At each lower corner of an indoor vehicle, an infrared obstacle scanner looks out both ahead and sideways. Design the window that covers it.

The cover's corner has a 100 mm outside radius, and its flat side runs on from the curve without a kink. Measure from the line where flat meets curve. The opening begins 43 mm back on the flat and runs to 77° round the curve. It is 115 mm high. The window lies on the outside of the cover, must overlap the opening enough to be stuck down, and gets a bought rubber trim, 7 mm wide, round its whole edge.

It should look dark, must not distort the scanner's view with a joint or a frame, and has to survive brushes with trolleys. We need 240 a year, and one shape should serve all four corners.

Two flat windows would put a joint in the middle of the view, so one pane wraps the corner. Dark polycarbonate, 2 mm thick, takes knocks without splintering and bends when hot. It is laser-cut flat, then bent over a simple form; no mould is needed.

Its inside radius is 100 mm, so it lies against the cover. It reaches 53 mm along the flat and 85° round the curve, and is 135 mm high. That gives a glue lap of 10 mm on the flat, 10 mm above and below, and 8°, or about 14 mm, at the far end.

The four corners have a 26 mm radius, which the rubber trim can follow in one piece. The outline is the same above and below its middle, so the pane turned over fits the opposite corner. The tint's infrared loss is still to be measured with the scanner.

The model, in CadQuery:

```python
"""Corner pane. The origin is on the curve's axis, at half the pane's height; flat meets curve at x = 0, y = -100."""

import math
import cadquery as cq

HALF_LENGTH, HALF_WIDTH, CORNER_R = 515, 260, 100
SEAM = 2
DOOR_HALF = 296
END_DRAFT = 1.2  # the sides narrow by this from the doors to the ends
PANE_FROM = 362
PANE_WRAP = 86  # degrees; the cut that rounds the far corners takes off the last one
PANE_H = 135
PANE_T = 2
PANE_R = 26


def block(x, y, z):
    size = abs(x[1] - x[0]), abs(y[1] - y[0]), abs(z[1] - z[0])
    return cq.Workplane("XY").box(*size).translate((sum(x) / 2, sum(y) / 2, sum(z) / 2))


COVER_FROM = DOOR_HALF + SEAM


def half_width(x, wall=0):
    """Of the ends, at that distance from the middle."""
    return HALF_WIDTH - (x - COVER_FROM) * math.tan(math.radians(END_DRAFT)) - wall / math.cos(math.radians(END_DRAFT))


CORNER = HALF_LENGTH - CORNER_R, half_width(HALF_LENGTH - CORNER_R, CORNER_R)  # the centre of the rounded corners
t = PANE_T
grow = 0

r, half, wrap = PANE_R + grow, PANE_H / 2 + grow, PANE_WRAP + math.degrees(grow / CORNER_R)

curve = (
    cq.Workplane("YZ")
    .center(-CORNER_R - t / 2, 0)
    .rect(t, 2 * half)
    .revolve(wrap, (CORNER_R + t / 2, 0, 0), (CORNER_R + t / 2, 1, 0))
)
flat = (
    block((PANE_FROM - grow - CORNER[0], 0), (-CORNER_R - t, -CORNER_R), (-half, half))
    .edges("|Y and <X")
    .fillet(r)
)

rounded = (
    cq.Workplane("XZ", origin=(-1.5 * r, -80, 0))
    .rect(3 * r, 2 * half)
    .extrude(30)
    .edges("|Y")
    .fillet(r)
)
tips = (
    cq.Workplane("XZ", origin=(0, -80, 0))
    .rect(2 * r, 2 * half + 10)
    .extrude(30)
    .cut(rounded)
    .rotate((0, 0, 0), (0, 0, 1), wrap - 1)
)

result = curve.union(flat).cut(tips)
```
